The top of our desk walker needs a cover round its gears and crank, which also keeps the right leg on its crank. Datum: crankshaft axis, midway between the legs; x aft, y right, z up, in mm.

It sits on two posts: x ±3.7, |y| 9.9 to 12.1, tops at z 4.2. Each has a V ridge 0.6 high on its front face at |y| 10.85, up to z 0. Holes for 1.2 × 4 screws are in their aft faces at y ±10.5, z −10.2.

Moving parts to clear:
- gears, 7 in radius about the middle;
- right leg, outer face y 14.85, sweeping 8.5 from the axis; it leans outward with 0.15 N;
- left crank's cap, outer face y −16.45, sweeping 8.9;
- leg parts farther out, which rise to z −4.5.

It goes on after all of these, from above. Fifty a year; it lives indoors.

The load is a fraction of a newton, so thin walls will do: an open box of 22 × 35 mm, 10.4 mm high, with outer walls of 1.3 mm. Its inside is 19.4 mm long and clears the cap's 8.9 mm sweep by 0.8 mm. The left side stands 1.6 mm farther out than the right, because the cap needs the room. The lower edge, at z −4.1, stays above the legs' outer parts.

Two inner walls have slots that slide down over the posts. The posts lie against the slots' rear faces, and grooves take their ridges, which fixes the box sideways. Two tabs behind the posts take the screws.

A pad inside the right wall stands 0.2 mm from the leg and keeps it on and upright.

Printed in PLA with the top rim down, the slots open upward and need no support.

CAD program (CadQuery, mm):

```python
"""Head. Origin: on the crankshaft's axis, in the middle of the gear bay."""

import cadquery as cq

SLIDE = 0.2  # play a side of a leg in its guide
PUSH = 0.1  # play a side of what is pushed together; printed bores close up by most of it
ROOM = 0.2  # between pieces that only stand side by side
LEAD = 0.3  # lead-in chamfers
CORNER = 0.4  # upright corners as the nozzle leaves them
CLEAR_D = 1.4
MOTOR_DROP = 15  # crankshaft to the gearbox's face
POST_W = 7.4
POST_OUT = 12.1
POST_OVER = 4.2
POST_R = 1.5
RIDGE_H = 0.6  # V that locates the head sideways
HEAD_L, HEAD_H, HEAD_OVER = 22, 10.4, 6.3
HEAD_LEFT, HEAD_RIGHT = 18.3, 16.7  # the left bay is wider, for the cam's cap
HEAD_WALL, GEAR_BAY_W = 1.3, 19.2
WEAR_PAD_DROP = 3  # pad inside the right wall that keeps the leg upright, from the rim
TAB_T, TAB_W, TAB_SCREW_H = 1.5, 3.2, 4.8  # tabs behind the posts, and their screws above the gearbox
LEG_Y = 13.65
LEG_T = 2.4

LEG_OUT = LEG_Y + LEG_T / 2
WALL_Y = (GEAR_BAY_W / 2 + POST_OUT) / 2
TAB_SCREW_Y = POST_OUT - TAB_W / 2


def post_outline(width, height):
    """A bearing post seen along the shaft, from its foot up."""
    return (
        cq.Sketch()
        .push([(0, height / 2)])
        .rect(width, height)
        .reset()
        .vertices(">Y")
        .fillet(POST_R)
        .reset()
    )


bottom, middle, width = HEAD_OVER - HEAD_H, (HEAD_RIGHT - HEAD_LEFT) / 2, HEAD_LEFT + HEAD_RIGHT
front, groove = -POST_W / 2 - ROOM, RIDGE_H + PUSH
screw_z, tab_in, wall_in = TAB_SCREW_H - MOTOR_DROP, POST_OUT - TAB_W, GEAR_BAY_W / 2

frame = (
    cq.Sketch()
    .rect(HEAD_L, width)
    .vertices()
    .fillet(CORNER)
    .reset()
    .rect(HEAD_L - 2 * HEAD_WALL, width - 2 * HEAD_WALL, mode="s")
)
head = cq.Workplane("XY", origin=(0, middle, bottom)).placeSketch(frame).extrude(HEAD_H)
walls = (
    cq.Workplane("XY", origin=(0, 0, bottom))
    .pushPoints([(0, -WALL_Y), (0, WALL_Y)])
    .rect(HEAD_L - HEAD_WALL, POST_OUT - wall_in)
    .extrude(HEAD_H)
)
head = head.union(walls)

# wear pad for the right leg
wall, pad, top = HEAD_RIGHT - HEAD_WALL, LEG_OUT + SLIDE, HEAD_OVER - WEAR_PAD_DROP
wear_pad = (
    cq.Workplane("YZ")
    .polyline([(wall, bottom), (wall, top), (pad, top - (wall - pad)), (pad, bottom + (wall - pad))])
    .close()
    .extrude(HEAD_L / 2 - HEAD_WALL, both=True)
)
head = head.union(wear_pad)

# slots for the posts, which lie against their rear walls
slots = (
    cq.Workplane("XZ", origin=(-ROOM / 2, 0, bottom))
    .placeSketch(post_outline(POST_W + ROOM, POST_OVER - bottom))
    .extrude(POST_OUT, both=True)
)
lead_in = (
    cq.Workplane("XZ")
    .polyline([(front, bottom), (front, bottom + LEAD), (front - LEAD, bottom)])
    .close()
    .extrude(POST_OUT, both=True)
)
head = head.cut(slots).cut(lead_in)

# grooves for the posts' ridges
grooves = (
    cq.Workplane("XY", origin=(0, 0, bottom))
    .pushPoints([(-POST_W / 2, -WALL_Y), (-POST_W / 2, WALL_Y)])
    .polygon(4, 2 * groove)
    .extrude(LEAD - bottom)
)
head = head.cut(grooves)

# tabs that are screwed to the posts
tab = (
    cq.Workplane("YZ", origin=(POST_W / 2, 0, 0))
    .polyline([
        (wall_in, bottom),
        (tab_in, bottom - TAB_T),
        (tab_in, screw_z - TAB_W / 2),
        (POST_OUT, screw_z - TAB_W / 2),
        (POST_OUT, bottom),
    ])
    .close()
    .moveTo(TAB_SCREW_Y, screw_z)
    .circle(CLEAR_D / 2)
    .extrude(TAB_T)
)
head = head.union(tab).union(tab.mirror("XZ"))
head = head.edges("<Z").edges("<X").chamfer(LEAD)

result = head
```
